The gun of a clockwork toy tank throws real sparks. They come from a grinding wheel about 10 mm behind the turret's front wall and rise at about 40 degrees. This part is the gun barrel.

Datum: the centre of the port in that wall.
- The wall is 0.5 mm sheet, leaning back 12 degrees; the barrel stands square to it.
- The port is a 7.6 mm hole crossed by a level slot 9.3 mm wide and 3.4 mm high. Below the centre it is open, 4.8 mm wide, down to the roof.
- The roof is 5 mm below the centre, measured down the wall.
- Slow sparks must not collect inside.
- A child may push down on the tip with 20 N.
- It must look like a gun and stay on for good.
- 100,000 a year.

Slow sparks need a way out, so I make the barrel a chute: a 9 mm tube, 12 mm long, with 80 degrees left open underneath. It is blanked from 0.5 mm DC01 steel, curled round a mandrel, tumbled and painted. The 8 mm bore is larger than the 7.6 mm hole, so the rim seats on the wall above and below the slot.

Two tabs, 3 mm wide, pass through the ends of the level slot and are folded outward behind the wall. Pushed at the tip, the barrel pivots on its lower lips, 3.3 mm below the tabs. They pull with 20 × 12/3.3 = 73 N together. Each fold then bends at about 140 MPa, the low end of this sheet's yield, so first samples must be loaded. A longer barrel would raise that in proportion, which is why it stays short.

The model, in FreeCAD:

```python
"""Barrel. From the port's centre, on the wall's outer face, z runs out along the barrel and x down the wall."""

import math

import FreeCAD as App
import Part
from FreeCAD import Vector

TAB_R = 0.3
NOSE = 0.45  # a tab's corner radius over its width
DECK_T = 0.5  # the turret's wall, which the tabs pass through
BARREL_D, BARREL_T, BARREL_L, BARREL_TAB = 9, 0.5, 12, (3, 2)
BARREL_GAP = 80  # degrees: the barrel is a chute, open underneath, so that slow sparks get out too


def tab(w, t, through, length):
    """A round-nosed tab that rises along z through a sheet and is folded toward +y."""
    r = TAB_R + t / 2
    x = -w / 2
    end = length - t / 2
    bend_z = through - TAB_R

    def bend(radius):
        d = radius * math.sqrt(0.5)
        return Part.Arc(
            Vector(x, r - radius, bend_z),
            Vector(x, r - d, bend_z + d),
            Vector(x, r, bend_z + radius),
        ).toShape()

    profile = Part.Wire([
        Part.makeLine(Vector(x, -t / 2, -t), Vector(x, -t / 2, bend_z)),
        bend(TAB_R + t),
        Part.makeLine(Vector(x, r, through + t), Vector(x, end, through + t)),
        Part.makeLine(Vector(x, end, through + t), Vector(x, end, through)),
        Part.makeLine(Vector(x, end, through), Vector(x, r, through)),
        bend(TAB_R),
        Part.makeLine(Vector(x, t / 2, bend_z), Vector(x, t / 2, -t)),
        Part.makeLine(Vector(x, t / 2, -t), Vector(x, -t / 2, -t)),
    ])
    solid = Part.Face(profile).extrude(Vector(w, 0, 0))
    corners = [
        e
        for e in solid.Edges
        if all(abs(v.Y - end) < 1e-6 for v in e.Vertexes)
        and abs(e.Vertexes[0].Z - e.Vertexes[-1].Z) > 1e-6
    ]
    return solid.makeFillet(NOSE * w, corners)


def rolled(bore, t, length, gap):
    """A tube rolled from strip, open by so many degrees on +x."""
    a, b = bore / 2, bore / 2 + t
    section = Part.Face(Part.makePolygon([
        Vector(a, 0, 0),
        Vector(b, 0, 0),
        Vector(b, 0, length),
        Vector(a, 0, length),
        Vector(a, 0, 0),
    ]))
    tube = section.revolve(Vector(0, 0, 0), Vector(0, 0, 1), 360 - gap)
    return tube.rotated(Vector(0, 0, 0), Vector(0, 0, 1), gap / 2)


barrel = rolled(BARREL_D - 2 * BARREL_T, BARREL_T, BARREL_L, BARREL_GAP)
barrel_tab = (
    tab(BARREL_TAB[0], BARREL_T, DECK_T, BARREL_TAB[1])
    .rotated(Vector(0, 0, 0), Vector(0, 1, 0), 180)
    .translated(Vector(0, BARREL_D / 2 - 0.65 * BARREL_T, 0))
)
for a in (0, 180):
    barrel = barrel.fuse(barrel_tab.rotated(Vector(0, 0, 0), Vector(0, 0, 1), a))

result = barrel.removeSplitter()
Part.show(result)
```
